- Eight of these, 45° apart, prop the rim of a turbine's yaw flange against the tower's head plate, outside a round neck.
- Datum: tower axis, and the head plate's upper face.
- Neck: 440 mm outside diameter, welded all round at both ends.
- Head plate: 690 mm square; the first rib points at the middle of a side.
- Flange: underside at 169 mm, 630 mm across.
- M12 bolts enter the flange from below on a 585 mm circle, the nearest 11.25° to either side of each rib. Spanners need that space.
- Load on one rib: up to 18 kN downward at the bolt circle. An 18 kNm tilting moment gives 2 × 18 / (8 × 0.2925) = 15.4 kN, and the head's weight adds 2.4 kN.
- Weather: wet, 20 years without repainting.
- 96 a year.

The flange is loaded at its bolts, 72 mm outside the neck, and would bend there without a prop. A flat plate on edge is the stiffest simple answer.

- **Thickness 10 mm:** even if the rib hung from the neck alone, 18 kN × 72.5 mm over 10 × 145² / 6 mm³ would give 37 MPa. The thin plate also leaves 52 mm from its face to the nearest bolt's axis.
- **Top edge:** it ends 6 mm inside the flange's rim, which leaves a ledge for the weld.
- **Foot:** it reaches 114 mm from the neck, 25 mm further than the top, and stops at least 11 mm short of the head plate's edge.
- **Inner corners:** they are cut off by 12 mm, to clear the weld beads round the neck's ends.

Laser-cut S355 suits 96 flat pieces a year. They are welded in and galvanised with the tower's top section.

The model, in OpenSCAD:

```openscad
// Neck rib. x = 0 is the neck's outside, 220 mm from the tower's axis; z = 0 is the head plate's upper face.

$fn = 96;

HUB_HEIGHT = 30000;
TOWER_H = 29280;
HEAD_T = 20;
NECK_D = 440;
YAW_FLANGE_D = 630;
YAW_FLANGE_T = 25;
PAN_Z = -430;
RING_PAD_T = 20;
RING_H = 44.5;
RING_STEP = 11.5;
RING_Z = PAN_Z - RING_PAD_T - RING_H - RING_STEP;
NECK_H = HUB_HEIGHT + RING_Z - YAW_FLANGE_T - TOWER_H - HEAD_T;

reach = (YAW_FLANGE_D - NECK_D) / 2 - 6;

module rib() {
    rotate([90, 0, 0])
        linear_extrude(height = 10, center = true)
            polygon([
                [12, 0],
                [reach + 25, 0],
                [reach, NECK_H],
                [12, NECK_H],
                [0, NECK_H - 12],
                [0, 12]
            ]);
}

rib();
```
